The forearm of a 110 kg robot turns about its own axis and carries the wrist. It must be slim, to reach past fixtures, and light. Lengths are from its root face.

- Root: reducer output with a pilot of 70, 5 high; twelve M8 bolts come through it on a 100 circle and enter 25. They stand in three groups of four, 18° apart in each group; the groups' middles are 120° apart, and one is in line with a dowel slot at the tip.
- Tip: the wrist's face at 418, with a bore of 68 to centre in, and eight M8 threads on a 114 circle, 12° and 36° either side of two opposite points. At those two points are slots for 6 mm dowels.
- Zero: a gauge with two pins sets the forearm's zero against the case behind it. It needs a hole of 4, 6 deep, in the root's side, 5 from the root face and a quarter turn from the slots.
- A drive shaft 32 across runs through. At the tip it needs a 30 x 42 x 7 bearing with a 0.3 shim behind it, and a 30 x 37 x 4 seal against the wrist's grease.
- Load: 110 kg at 710 beyond the tip face, the wrist's 40 kg at 200 beyond it, and up to 1,840 N m of torque.
- 1,200 a year.

A round tube suits bending in every direction, since the forearm turns. I cast it in A356 on one core and turn both ends.

The tube runs from 104 across near the root to 94 at the tip, with a wall of 8. Where it begins, 52 from the root, the moment is 110 × 9.81 × 1.076 + 40 × 9.81 × 0.566 = 1,380 N m. A section of 104 / 88 has 53,800 mm³, so the stress at rest is 26 MPa, which leaves room for hard stops. The root widens to 144 in large radii and holds threads 28 deep.

The tip can hardly be thicker than 94: washers of 16 on the 114 circle reach in to a radius of 49. Its flange is 132 across and 14 thick. An 11 long spigot centres the wrist and holds bearing and seal inside it. Both dowels are pressed into the flange.

Behind the seal the shaft of 32 passes through a hole of 34. A hole left as cast, 33 across, would give it only 0.5 to spare on each side, and a core that lies 1 off would make it rub. So I cast the hole at 28 and turn it to 34, in one setting with the seats, right through to the hollow. The 3 of stock cleans up even if the core lies 1 off, the shaft has 1 to spare all round, and the seal keeps a ledge of 1.5.

The part in build123d (millimetres):

```python
"""Forearm."""

import math
from functools import cache
from typing import NamedTuple
from build123d import *

FOREARM = 1020
STOCK = 3  # on the machined faces of castings
PRINT = 30  # length of a core print
TIGHT = 0.01  # k5 journals lie so far over their nominal size, M6 seats so far under it
SLIP = 0.04  # spigots under their H7 bores
LEAD = 0.8  # lead-in of seats
EDGE_BREAK = 0.8  # on the open rims of machined faces, where a casting is too long for the tumbler
REAM_SPARE = 0.5  # a blind hole is drilled so much deeper than it is reamed
PITCH = {3: 0.5, 4: 0.7, 5: 0.8, 6: 1, 8: 1.25, 10: 1.5, 12: 1.75, 16: 2, 20: 2.5}
CLEARANCE = {3: 3.4, 4: 4.5, 5: 5.5, 6: 6.6, 8: 9, 10: 11, 12: 13.5, 16: 17.5, 20: 22}
FLAT_WASHERS = {6: (6.4, 12, 3), 8: (8.4, 16, 1.6), 10: (10.5, 20, 2)}  # ISO 7089, 300 HV: bore, outside, thickness; the M6 is a thick one, to bridge the motors' wide holes
SHIM = 0.3  # behind each mitre gear's bearings, picked from a set of 0.1 to 0.5 to give the backlash
ZERO_PIN = 4  # each joint has a hole on either side of it, which a two-pin gauge enters only at the joint's zero
BEARINGS = {  # ISO 15: bore, outside, width, shoulder of the inner ring
    "6001": (12, 28, 8, 17.1), "6906": (30, 47, 9, 35.2), "6002": (15, 32, 9, 20.4), "6801": (12, 21, 5, 14.9), "6804": (20, 32, 7, 23.8),
    "6806": (30, 42, 7, 33.8), "6206": (30, 62, 16, 40), "6811": (55, 72, 9, 60.4), "6814": (70, 90, 10, 76.4), "6816": (80, 100, 10, 86.4)}
WAYS = {"+X": (1, 0, 0), "-X": (-1, 0, 0), "+Y": (0, 1, 0), "-Y": (0, -1, 0), "+Z": (0, 0, 1), "-Z": (0, 0, -1)}


class Bevel(float):
    """Marks a corner of an outline as chamfered by so much; a plain number there is a radius."""


class Cut(NamedTuple):
    """A pattern of machined features. Each place lies on the finished face, with its z out of the metal."""
    kind: str  # drill, tap, ream, slot, sink, bore, face or flat
    places: list
    d: float = 0
    depth: float = 0
    over: float = 0  # how far above the face the tool clears the metal
    through: bool = False
    area: tuple = ()  # the outline of a flat or slot
    pitch: float = 0


def at(axis, x=0, y=0, z=0):
    """A place whose z points along that axis."""
    return Location(Plane((x, y, z), (0, 0, 1) if axis[1] == "Y" else (0, 1, 0), WAYS[axis]))


def clusters(*offsets):
    """Three groups of holes, one in each post of a reducer's carrier."""
    return [post + offset for post in (60, 180, 300) for offset in offsets]


def ring(place, circle, angles):
    return [place * Rot(0, 0, a) * Pos(circle / 2, 0) for a in angles]


def corner_points(points):
    """For each corner of an outline: where it begins, the middle of its arc (or None), and where it ends."""
    out = []
    for before, point, after in zip(points[-1:] + points[:-1], points, points[1:] + points[:1]):
        p, size = Vector(*point[:2]), point[2] if len(point) > 2 else 0
        u, v = (Vector(*before[:2]) - p).normalized(), (Vector(*after[:2]) - p).normalized()
        if not size or isinstance(size, Bevel):
            out.append((p + u * size, None, p + v * size))
            continue
        half = math.acos(u.dot(v)) / 2
        back = size / math.tan(half)
        out.append((p + u * back, p + (u + v).normalized() * (size / math.sin(half) - size), p + v * back))
    return out


def outline(points, plane=Plane.XY):
    """A sketch from corners (u, v), (u, v, radius) or (u, v, Bevel)."""
    corners, edges = corner_points(list(points)), []
    for (start, middle, end), (following, _, _) in zip(corners, corners[1:] + corners[:1]):
        if middle is not None:
            edges.append(Edge.make_three_point_arc(start, middle, end))
        elif (end - start).length > 1e-6:
            edges.append(Edge.make_line(start, end))
        if (following - end).length > 1e-6:
            edges.append(Edge.make_line(end, following))
    return plane.from_local_coords(Face(Wire(edges)))


def turn(section, place=Location(), mode=Mode.ADD):
    """Revolves a half section (radius, height) about the z of that place."""
    plane = Plane(place)
    revolve(outline(section, Plane(plane.origin, plane.x_dir, -plane.y_dir)), Axis(plane.origin, plane.z_dir), mode=mode)


def break_rim(face, r):
    """Chamfers the outer edge of a round face."""
    turn([(r - EDGE_BREAK - 1, 1), (r + 1, 1), (r + 1, -EDGE_BREAK - 1)], face, Mode.SUBTRACT)


def tube(outside, inside, z0, z1, edge=0):
    """The half section of a ring, or of a disc."""
    edge = Bevel(edge)
    bore_edge = edge if inside else 0
    return [(inside / 2, z0, bore_edge), (outside / 2, z0, edge), (outside / 2, z1, edge), (inside / 2, z1, bore_edge)]


def drilled(places, d, depth, over=STOCK):
    return Cut("drill", places, d, depth, over, True)


def tapped(places, size, depth, over=0, through=False):
    return Cut("tap", places, size, depth, over, through, pitch=PITCH[size])


def reamed(places, d, depth, over=0, through=False):
    return Cut("ream", places, d, depth, over, through)


def zero_holes(*places):
    return reamed(places, ZERO_PIN, 6, STOCK)


def cut_section(cut):
    """The half section of what a round cut takes away. Blind holes end in the drill's point."""
    r, point = cut.d / 2, 0.18 * cut.d
    if cut.kind == "bore":
        return [(0, 0), (r + LEAD, 0), (r, -LEAD), (r, -cut.depth), (0, -cut.depth)]
    if cut.through or cut.kind in ("sink", "face"):
        return tube(cut.d, 0, -cut.depth, cut.over)
    core, spare = (r - cut.pitch / 2, 2 * cut.pitch) if cut.kind == "tap" else (r - 0.1, REAM_SPARE)
    return [(0, cut.over), (r, cut.over), (r, -cut.depth), (core, -cut.depth), (core, -cut.depth - spare), (0, -cut.depth - spare - point)]


def machine(cuts):
    """Takes these faces, seats and holes out of the part that is being built."""
    for cut in cuts:
        if cut.area:
            tool = Solid.extrude(outline(cut.area), (0, 0, cut.over if cut.kind == "flat" else -cut.depth))
        else:
            tool = Solid.revolve(outline(cut_section(cut), Plane.XZ), 360, Axis.Z)
        with Locations(*cut.places):
            add(tool, mode=Mode.SUBTRACT)


def housing(bearing):
    return BEARINGS[bearing][1] - TIGHT


class Reducer(NamedTuple):
    """A cycloidal reducer: z = 0 is the seat of its case, whose spigot points to -z."""
    name: str
    flange: float
    flange_t: float
    body: float
    spigot: float
    top: float  # the carrier's upper face
    circle: float
    screws: int
    screw: int
    carrier: float
    out_circle: float
    out_angles: list
    out_screw: int
    out_pilot: float
    held: str  # the next link is "tapped" into the carrier, or bolted through it from "below" or "above"
    out_depth: float  # of those threads, or of the counterbores
    cranks: int
    input: float
    bore: float
    ratio: int
    rated: float  # N m
    kg: float
    input_kg: float


ROLL_GEAR = Reducer("hollow cycloidal reducer 176, 735 N m, 75:1", 176, 16, 142, 50, 27, 160, 12, 8, 122, 100, clusters(-27, -9, 9, 27), 8, 70, "below", 12, 0, 52, 35, 75, 735, 9, 1.3)
OUT_PILOT_H = 5
FRAME_Y = 163
MOTOR_PLATE_T = 12
CASE_Y = FRAME_Y + MOTOR_PLATE_T
CASE_L = 165
TUBE_SEAL = (30, 37, 4)
SEAL_ROOM = 0.5  # a seal's seat is so much deeper than the seal
WRIST_Y = FOREARM - CASE_Y  # from the gear case's rear face
WRIST_REAR, WRIST_PILOT, WRIST_PILOT_L = -235, 68, 11
FOREARM_Y = CASE_L + ROLL_GEAR.top
FOREARM_L = WRIST_Y + WRIST_REAR - FOREARM_Y
ROOT_R, TUBE_R, TIP_R, TIP_FLANGE_R, TIP_FLANGE_T, FOREARM_WALL = 72, 52, 47, 66, 14, 8
TIP_CIRCLE, TIP_ANGLES = 114, [side + a for side in (0, 180) for a in (-36, -12, 12, 36)]
TIP_DOWELS = (0, 180)
TIP_BORE = 34  # behind the seal; it is turned, since a core may lie further off than a cast hole would leave round the shaft


@cache
def forearm_body():
    flange = FOREARM_L - TIP_FLANGE_T
    with BuildPart() as body:
        turn([(0, -8), (ROOT_R, -2), (ROOT_R, 14, 14), (TUBE_R, 52, 70), (TIP_R, flange - 3, 3), (TIP_FLANGE_R, flange - 1.5, 2), (TIP_FLANGE_R, FOREARM_L + 2), (WRIST_PILOT / 2 + 2, FOREARM_L + 5, 2),
              (WRIST_PILOT / 2 + 2, FOREARM_L + WRIST_PILOT_L + 2), (0, FOREARM_L + WRIST_PILOT_L + 5)])
    return body.part


@cache
def forearm_core():
    root, tip = ROLL_GEAR.out_pilot / 2 - 2, TIP_BORE / 2 - STOCK
    with BuildPart() as core:
        turn([(0, -PRINT - 11), (root, -PRINT - 10), (root, 20, 10), (TUBE_R - FOREARM_WALL, 48, 20), (TIP_R - FOREARM_WALL, FOREARM_L - 16, 16), (tip, FOREARM_L - 8, 3), (tip, FOREARM_L + PRINT + 14), (0, FOREARM_L + PRINT + 15)])
    return core.part


FOREARM_TIP = FOREARM_L + WRIST_PILOT_L
TIP_SEAT, TIP_GROOVE = FOREARM_TIP - BEARINGS["6806"][2] - SHIM, 4
TIP_SEAL = TIP_SEAT - TUBE_SEAL[2] - SEAL_ROOM
FOREARM_TURNING = [  # what the lathe takes off: the root's face and pilot, the tip's face, spigot, seats and shaft hole, and the back of its flange
    [(0, -10), (90, -10), (90, 0), (ROLL_GEAR.out_pilot / 2, 0, Bevel(LEAD)), (ROLL_GEAR.out_pilot / 2, OUT_PILOT_H + 1), (0, OUT_PILOT_H + 1)],
    [(90, FOREARM_L), (90, FOREARM_TIP + 10), (0, FOREARM_TIP + 10), (0, FOREARM_L - 16), (TIP_BORE / 2, FOREARM_L - 16), (TIP_BORE / 2, TIP_SEAL), (TUBE_SEAL[1] / 2, TIP_SEAL), (TUBE_SEAL[1] / 2, TIP_SEAT, Bevel(0.3)),
     (housing("6806") / 2, TIP_SEAT), (housing("6806") / 2, FOREARM_TIP, Bevel(0.5)), ((WRIST_PILOT - SLIP) / 2, FOREARM_TIP, Bevel(LEAD)), ((WRIST_PILOT - SLIP) / 2, FOREARM_L)],
    tube(180, TIP_CIRCLE - FLAT_WASHERS[8][1] - 1, FOREARM_L - TIP_FLANGE_T - TIP_GROOVE, FOREARM_L - TIP_FLANGE_T)]
FOREARM_CUTS = [
    tapped(ring(at("-Z"), ROLL_GEAR.out_circle, [a + 90 for a in ROLL_GEAR.out_angles]), ROLL_GEAR.out_screw, 28),
    drilled(ring(Pos(0, 0, FOREARM_L), TIP_CIRCLE, TIP_ANGLES), CLEARANCE[8], TIP_FLANGE_T),
    reamed(ring(Pos(0, 0, FOREARM_L), TIP_CIRCLE, TIP_DOWELS), 6, TIP_FLANGE_T, through=True),
    zero_holes(at("+Y", y=ROOT_R, z=5))]

with BuildPart() as forearm:
    add(forearm_body())
    add(forearm_core(), mode=Mode.SUBTRACT)
    for section in FOREARM_TURNING:
        turn(section, mode=Mode.SUBTRACT)
    break_rim(at("-Z", z=FOREARM_L - TIP_FLANGE_T), TIP_FLANGE_R)
    machine(FOREARM_CUTS)

result = forearm.part
```
